An outrunner motor spins wafers at up to 10,000 rpm, and this is its fixed core. Take z=0 at its underside; sizes in millimetres.

- Motor plate: a recess 37.95 across and 1 deep, with four M3 screws from below on a 25 circle, at 45° to the axes.
- Spindle: runs in two bearings, 5 x 11 x 5. An off-centre wafer pulls sideways with 10.5 N at z=39.5, and this pull turns with the rotor.
- Stator: bore 14, from z=6.75 to 13.25, with a keyway 1.6 wide and 0.7 deep at +y. Its wires circle the axis right under it, and leave 15 free.
- Hall board: lies at z=4, on two 1.5 pins at radius 16, 30° either side of -y. Board and stator must keep their angle to each other.
- Leads: leave through a 10 hole in the plate, 15 from the axis at -y.
- Rotor: its roof turns at z=16.
- Drip collar: bore 38, from z=1.2 upward, to be centred on this part.

The stator's heat must reach the plate. Yearly need: 150.

Bearings, stator and collar must share one axis, so I turn the part from 6061 bar, with rim, tube, 9.8 mm bore and upper bearing seat in one chucking. The lower seat opens the other way, so it is bored in a second one, with the rim in soft jaws and the 9.8 mm bore clocked true to 0.01 mm. Aluminium also carries the stator's heat into the plate.

The bearings go as far apart as the height allows. The tube ends at 15.5 mm, 0.5 mm under the rotor's roof, which puts their centres at 2.5 and 13 mm. The upper one then takes 10.5 x 37 / 10.5 = 37 N and the lower 26.5 N. That load circles the outer rings and would make loose ones creep, so the seats are 10.99 mm for a press fit. The 9.8 mm bore between them leaves a shoulder for each.

The tube is 13.96 mm outside, which leaves a thin film for bonding the stator, and a 14.8 mm step sets its height. The 37.9 mm rim fits the plate's recess and centres the collar. Pin holes fix stator and Hall board in angle, and a 10 mm notch passes the leads.

The model, in CadQuery:

```python
"""Motor base."""

import math
import cadquery as cq


def polar(radius, angle):
    return radius * math.cos(math.radians(angle)), radius * math.sin(math.radians(angle))


def ring_of(count, circle, first):
    return [polar(circle / 2, first + 360 * k / count) for k in range(count)]


EDGE_BREAK = 0.3
M3 = 3
GLUE_PLAY = 0.04  # of a bonded round seat
LEAD_BUSH_Y = -15
MOTOR_BASE_D, MOTOR_BASE_T = 37.9, 4  # its rim centres the drip collar
MOTOR_NOTCH_W = 10  # passes the leads
MOTOR_SCREWS = ring_of(4, 25, 45)
STATOR_BORE, MOTOR_TUBE_H, MOTOR_SHOULDER_D = 14, 15.5, 14.8
MOTOR_TUBE_D = STATOR_BORE - GLUE_PLAY
STATOR_STACK = 6.5
STATOR_MID = 10
HALL_ANGLE = -90
HALL_PIN_R = 16
HALL_PIN_ANGLE = 30
HALL_PINS = [polar(HALL_PIN_R, HALL_ANGLE + side * HALL_PIN_ANGLE) for side in (-1, 1)]
MOTOR_PIN_D = 1.5
MOTOR_PIN_L = 4
STATOR_PIN_H = 8
STATOR_PIN_PROUD = 0.6
BEARING_D = 11
BEARING_W = 5
BEARING_SHOULDER = 9.8
BEARING_SEAT = BEARING_D - 0.01  # unbalance circles the outer rings, so both are pressed to their shoulders, with retaining compound
STATOR_PIN_PLACE = cq.Plane(
    origin=(0, STATOR_BORE / 2 + STATOR_PIN_PROUD, STATOR_PIN_H), xDir=(1, 0, 0), normal=(0, -1, 0)
)

base = cq.Workplane("XY").circle(MOTOR_BASE_D / 2).extrude(MOTOR_BASE_T).faces("|Z").edges().chamfer(EDGE_BREAK)
base = base.union(cq.Workplane("XY").circle(MOTOR_SHOULDER_D / 2).extrude(STATOR_MID - STATOR_STACK / 2))
base = base.union(cq.Workplane("XY").circle(MOTOR_TUBE_D / 2).extrude(MOTOR_TUBE_H))

base = base.faces(">Z").workplane().cboreHole(BEARING_SHOULDER, BEARING_SEAT, BEARING_W)
base = base.faces("<Z").workplane().hole(BEARING_SEAT, BEARING_W)
base = base.faces(">Z").edges().chamfer(EDGE_BREAK)
base = base.faces("<Z").edges(cq.selectors.RadiusNthSelector(0)).chamfer(EDGE_BREAK)

notch = (
    cq.Workplane("XY")
    .center(0, -MOTOR_BASE_D / 2)
    .slot2D(2 * (MOTOR_BASE_D / 2 + LEAD_BUSH_Y) + MOTOR_NOTCH_W, MOTOR_NOTCH_W, 90)
    .extrude(MOTOR_BASE_T)
)
screws = cq.Workplane("XY").pushPoints(MOTOR_SCREWS).circle(M3 / 2).extrude(MOTOR_BASE_T)  # tapped
hall_pins = cq.Workplane("XY").pushPoints(HALL_PINS).circle(MOTOR_PIN_D / 2).extrude(MOTOR_BASE_T)
stator_pin = cq.Workplane(STATOR_PIN_PLACE).circle(MOTOR_PIN_D / 2).extrude(MOTOR_PIN_L)

result = base.cut(notch).cut(screws).cut(hall_pins).cut(stator_pin)
```
